Three 400 V servo motors stand out from the rear wall of a robot's elbow. They need a cover against splashes, dust and touch.

Datum: the wall, and the forearm's axis on it; x across, z up.
- Motors: 80 mm square, 178 mm long, centred at x = ±89, z = 16 and x = −6, z = 102. Their plugs point toward the middle.
- The wall's flat face runs from x = −147 to 191 and from z = −48 to 187.
- Two metal stays offer M4 threads, 24 and 138 mm from the wall at z = 128, and 138 mm at z = 56. Their faces start at x = −143.5 and 187.5 and lean inward by 1°.
- The harness enters from below, up to 100 mm wide and centred at x = 50, within 100 mm of the wall.
- The cover must come off to the rear, weigh little and not feed a fire.
- 50 a year, in damp greenhouses.

The cover is a deep box that carries no load, so it is one plastic shell, 3.5 mm thick. PC-ABS of class V0 doesn't feed a fire and takes knocks. Fifty a year is few for a mould. I accept that, because a vacuum-formed sheet would thin at the corners of so deep a box and wouldn't hold the screw seats.

The shell follows the wall's outline and reaches 228 mm back, past the 178 mm motors. Its sides lean by 1°, which lets it leave the mould and matches the stays. The screw holes, their recesses and the grooves lie across that pull, so the mould needs a slide at each side and one on the roof. Where walls meet at an edge, the radius is 2 mm inside and 5.5 mm outside, so the wall stays even.

Six M4 screws go in from the sides. Each sits in a 20 mm recess, 1 mm deep, which leaves 2.5 mm under the head. A notch in the floor, open to the wall and 120 mm wide at its inner end, lets the hood slide off past the harness. The notch is 110 mm deep, and six motor cables and an earth wire, 7 mm thick at most, fill little of it, so left open it would let in splashes from below, dust and a hand. A sheet of self-extinguishing rubber, 160 x 125 mm and 3 mm thick, closes it and adds under 0.1 kg. It lies inside, because the wall's flat face ends just below the floor, and one long edge meets the wall. Three slits run 40 mm in from that edge, at x = 14, 29 and 44, so the hood still slides off. Each has 6 mm holes, 30 and 40 mm from the wall, for two motor cables, and the first also a 4 mm hole, 14 mm from the wall, for the earth wire. Eight snap rivets of V0 nylon hold the sheet, with their low heads below. Their 4 mm holes are drilled after moulding, which saves a slide under the floor.

Grooves mark roof and sides. Those in the sides are 1 mm deep. Those in the roof follow its slopes, 1.2 mm deep throughout, which leaves 2.3 mm. With level floors, the longest would be 2.6 mm deep at the end nearer the wall and leave only 0.9 mm there.

The model, in CadQuery, of the shell without its rubber sheet:

```python
"""Motor hood. The wall lies at y = -90, with the forearm's axis at x = 0, z = 175; +y is to the rear."""

import math
import cadquery as cq

CLEARANCE = {3: 3.4, 4: 4.5, 5: 5.5, 6: 6.6, 8: 9, 10: 11, 12: 13.5}

BACK = ((0, 22), (75, 24.5, 20), (130, 76, 24), (147, 150, 24), (147, 329, 12), (128, 358.5, 14), (0, 362))
WIDER = 44  # the wall reaches this much further from the forearm's axis toward +x
WALL_Y = -90
HOOD_SIDE, HOOD_CORNER = ((-90, 128), (98, 132, 16), (138, 254, 20), (138, 270, 20), (122, 362, 12), (-90, 362)), ((170, 104), (124, 150))
HOOD_WALL, HOOD_BLEND, HOOD_DRAFT, HOOD_NOTCH = 3.5, 2, 1, (-10, 110, 20)  # blend: the inside radius where two walls meet
HOOD_SCREWS = ((-66, 303), (48, 303), (48, 231))
HOOD_GROOVES = ((0, 82, 46), (24, 78, 38), (118, 54, 110), (128, 16, 60))  # across, along, length
HOOD_SLOT = ((0, 184), (-52, 184))
GROOVE_DEPTH = 1.2  # in the roof
HOOD_RIVETS = ((-23, -76), (-23, -24), (-23, 28), (26, 28), (74, 28), (123, 28), (123, -24), (123, -76))  # across, along: they hold the rubber sheet over the notch
RIVET_HOLE = 4


def outline(workplane, points):
    """A closed wire through the points; a third number rounds that corner. The first corner is sharp."""
    path = workplane.moveTo(*points[0][:2])
    for before, point, after in zip(points, points[1:], [*points[2:], points[0]]):
        if len(point) == 2:
            path = path.lineTo(*point)
            continue
        at, size = cq.Vector(*point[:2]), point[2]
        a, b = ((cq.Vector(*other[:2]) - at).normalized() for other in (before, after))
        half = a.getAngle(b) / 2
        reach = size / math.tan(half)
        start, end = at + a * reach, at + b * reach
        middle = at + (a + b).normalized() * (size / math.sin(half) - size)
        path = path.lineTo(start.x, start.y).threePointArc((middle.x, middle.y), (end.x, end.y))
    return path.close()


def both_sides(half, wider=0):
    """A half outline that starts and ends on x = 0, with its mirror image."""
    return [half[0], *((p[0] + wider, *p[1:]) for p in half[1:-1]), half[-1], *((-p[0], *p[1:]) for p in half[-2:0:-1])]


def inset(points, by):
    """The corners of an anticlockwise outline, moved in."""
    moved = []
    for before, point, after in zip([points[-1], *points], points, [*points[1:], points[0]]):
        a, b = (cq.Vector(p[1] - q[1], q[0] - p[0]).normalized() for p, q in ((before, point), (point, after)))
        shift = (a + b) * (by / (1 + a.dot(b)))
        moved.append((point[0] + shift.x, point[1] + shift.y, *(r - by for r in point[2:])))
    return moved


def is_crease(edge, part):
    """Whether two faces meet at an angle at this edge."""
    middle = edge.positionAt(0.5)
    one, other = (face.normalAt(middle) for face in edge.ancestors(part, "Face").Faces())
    return math.degrees(one.getAngle(other)) > 5


def hood_block(wall=0):
    length = 260
    back = inset(both_sides(BACK, WIDER), wall)
    rear = inset(back, length * math.tan(math.radians(HOOD_DRAFT)))
    sections = [
        outline(cq.Workplane("XZ", origin=(0, y, 0)), points).val()
        for y, points in ((WALL_Y, back), (WALL_Y + length, rear))
    ]
    block = cq.Workplane(obj=cq.Solid.makeLoft(sections, True))

    side = [(y - 20 * (y == WALL_Y), z + 2 * (z == BACK[-1][1]), *r) for y, z, *r in HOOD_SIDE]
    block = block.intersect(outline(cq.Workplane("YZ", origin=(-250, 0, 0)), inset(side, wall)).extrude(500))

    for way, wider in ((1, WIDER), (-1, 0)):
        corner = [(way * (x + wider - 0.7 * wall), y - 0.7 * wall) for x, y in (*HOOD_CORNER, (180, 180))]
        block = block.cut(outline(cq.Workplane("XY"), corner).extrude(400))

    part = block.val()
    return (
        block.edges()
        .filter(lambda edge: edge.positionAt(0.5).y > WALL_Y + 1 and is_crease(edge, part))
        .fillet(HOOD_BLEND + HOOD_WALL - wall)
    )


def hood_notch():
    """The harness comes in from below."""
    left, right, end = HOOD_NOTCH
    points = [(left - 6, WALL_Y), (right + 6, WALL_Y), (right, end, 12), (left, end, 12)]
    return outline(cq.Workplane("XY", origin=(0, 0, HOOD_SIDE[0][1] - 10)), points).extrude(20)


block = hood_block()
hood = block.cut(hood_block(HOOD_WALL)).cut(hood_notch())

rivets = (
    cq.Workplane("XY", origin=(0, 0, HOOD_SIDE[0][1] - 2))
    .pushPoints(HOOD_RIVETS)
    .circle(RIVET_HOLE / 2)
    .extrude(12)
)
hood = hood.cut(rivets)

lowered = block.translate((0, 0, -GROOVE_DEPTH))  # its roof forms the floors of the grooves
for x, y, length in HOOD_GROOVES:
    roof = BACK[-1][1] - x / 50 - (y - WALL_Y) * math.tan(math.radians(HOOD_DRAFT))
    groove = cq.Workplane("XY", origin=(x, y, roof - 3)).slot2D(length, 7, 50).extrude(6, taper=-5)
    hood = hood.cut(groove.cut(lowered))

# Screw holes and a shallow slot in each side wall
STAY_X = BACK[3][0] - HOOD_WALL
GRIP = 2.5  # what the screws clamp
screws = [(y - WALL_Y, z) for y, z in HOOD_SCREWS]
(slot_rear, slot_z), (slot_front, _) = HOOD_SLOT
for way, x in ((-1, -STAY_X), (1, STAY_X + WIDER)):
    draft = math.radians(way * HOOD_DRAFT)
    plane = cq.Plane(
        origin=(x, WALL_Y, 0),
        xDir=(-math.sin(draft), math.cos(draft), 0),
        normal=(math.cos(draft), math.sin(draft), 0),
    )
    holes = cq.Workplane(plane).pushPoints(screws).circle(CLEARANCE[4] / 2).extrude(way * GRIP)
    sinks = cq.Workplane(plane).workplane(offset=way * GRIP).pushPoints(screws).circle(20 / 2).extrude(way * HOOD_WALL)
    slot = (
        cq.Workplane(plane)
        .workplane(offset=way * HOOD_WALL)
        .pushPoints([((slot_rear + slot_front) / 2 - WALL_Y, slot_z)])
        .slot2D(slot_rear - slot_front + 14, 14)
        .extrude(1, both=True)
    )
    hood = hood.cut(holes).cut(sinks).cut(slot)

result = hood
```
